We need the body of a weatherproof box for an actuator's position switch: floor and two long sides. The front plate, end plate and top frame are separate steel parts, 6.35 mm thick and 269.4 mm wide, and fit inside yours. The lower corners of the two upright plates have a 3 mm radius.

Datum is the switch's axis at the box's front. The switch with its plug reaches 430 mm back and stays within 61 mm of the axis in height and in width. Behind it goes a terminal strip, 42 mm long and 170 mm across, on two standoffs 150 mm apart that press into 7.1 mm holes. An M23 socket reaches 14 mm in from the end plate's outer face, and its cable needs room to bend. An M6 earth stud is also needed.

All work is done from above. The box hangs from its front plate outdoors and will be painted. Two a year.

One folded channel gives the floor and both sides without a seam along the bottom, where water would sit. DC01 sheet, 2.66 mm thick, is laser cut with its holes, folded with a 3 mm inner radius and welded to the plates.

At 275 mm outside, the inside is 269.7 mm, so the plates drop in with 0.3 mm to spare. The underside lies 75 mm below the axis, which leaves about 11 mm under the switch. The sides are 225 mm high and end 150 mm above the axis, giving a hand room over the switch.

Length follows the contents. The strip's centre is 520 mm from the front, about 70 mm clear of the switch's plug. A total of 690 mm then leaves 143 mm between strip and end plate for the socket and the cable's bend.

The earth stud's hole is 80 mm behind the strip's centre line and 55 mm to one side, clear of the strip.

The part in build123d (millimetres):

```python
"""Rear box. X runs back from the middle of its length, Z up from the floor's underside; the switch's axis meets the box's front at X = -345, Z = 75."""

from build123d import *

BOX_L = 690
BOX_W = 275
BOX_H = 225
SHEET_T = 2.66
SHEET_R = 3
STRIP_X = 520
STRIP_HOLES = (-75, 75)
STANDOFF = (7.1, 10)
EARTH_D = 6
EARTH_AT = (80, -55)
CUT = Mode.SUBTRACT


def channel(width, height):
    """Section of a folded sheet channel, open at the top, with its floor's underside at 0."""
    with BuildSketch() as section:
        with Locations((0, height)):
            RectangleRounded(width, 2 * height, SHEET_R + SHEET_T)
            RectangleRounded(width - 2 * SHEET_T, 2 * (height - SHEET_T), SHEET_R, mode=CUT)
        split(bisect_by=Plane.XZ.offset(-height))
    return section.sketch


with BuildPart() as box:
    extrude(Plane.YZ * channel(BOX_W, BOX_H), BOX_L / 2, both=True)
    with Locations(*[(STRIP_X - BOX_L / 2, y) for y in STRIP_HOLES]):
        Hole(STANDOFF[0] / 2, 5)
    with Locations((STRIP_X - BOX_L / 2 + EARTH_AT[0], EARTH_AT[1])):
        Hole(EARTH_D / 2, 5)

result = box.part
```
